One fixed axle carries both wheels of a hand truck, 20,000 a year. Distances are from the truck's centre line. Each wheel turns on two ball bearings of 16 mm bore, and its load of 980 N acts at 221 mm. The frame holds the axle at 157 mm on each side, by struts 25 mm wide that are permanently joined to it. Outside each wheel a loose washer ends at 235.9 mm, and a 4 mm split pin, 3.6 mm over its legs, must keep washer and wheel on. The tyres' outer sides are at 265 mm, and the axle must not reach past them. Wheels have to come off for tyre repairs, and the truck stands in the wet.

The overhang sets the stress: 980 N x 64 mm = 63 N m at the struts. A bright S355 bar of 5/8 inch, 15.875 mm, has a section modulus of 393 mm³, so it sees 160 MPa. It yields at about 2.2 times the resting load, which is a modest reserve for kerbs.

That stock size slides into the 16 mm bearings with 0.125 mm to spare, so the bar needs no turning or grinding, but its ends must be masked when the frame is powder coated. That leaves them bare, so they are greased before the wheels go on, and again after each tyre repair; dry, they would rust fast in the bearings and the wheels would not come off. S355 also welds readily to the struts.

The bar is cropped to 490 mm, ending 20 mm inside the tyres' outer sides. A 4 mm hole is drilled across it 238.3 mm from the middle on each side. That leaves 0.4 mm between the washer and the edge of the hole, and 4.7 mm of bar beyond the hole. Both ends have a 1 mm chamfer to lead the bearings on.

CAD program (FreeCAD, mm):

```python
"""Axle."""

import FreeCAD as App
import Part
from FreeCAD import Vector

IN = 25.4
SIDES = (-1, 1)
AXLE_WASHER = (17, 28, 2.5)  # ISO 7092 M16, clear of the bearing's outer ring
TYRE_W = 88
HUB_OUT = 12
WIDTH = 530
WHEEL_Y = (WIDTH - TYRE_W) / 2
AXLE_L = 490
AXLE_CHAMFER = 1
AXLE_D = 5 / 8 * IN  # bright bar, which slides into the 16 mm bearings unmachined
AXLE_HOLE, END_PLAY = 4, 0.4  # the play is on both sides of each loose washer
AXLE_PIN_Y = WHEEL_Y + HUB_OUT + AXLE_WASHER[2] + AXLE_HOLE / 2 + 2 * END_PLAY  # a split pin keeps each wheel on


def cross_drilled(part, d, heights):
    holes = [
        Part.makeCylinder(d / 2, 2 * AXLE_D, Vector(0, -AXLE_D, z), Vector(0, 1, 0))
        for z in heights
    ]
    return part.cut(holes)


axle = Part.makeCylinder(AXLE_D / 2, AXLE_L, Vector(0, 0, -AXLE_L / 2))
rims = [e for e in axle.Edges if isinstance(e.Curve, Part.Circle)]
axle = axle.makeChamfer(AXLE_CHAMFER, rims)

result = cross_drilled(axle, AXLE_HOLE, [s * AXLE_PIN_Y for s in SIDES])
Part.show(result)
```
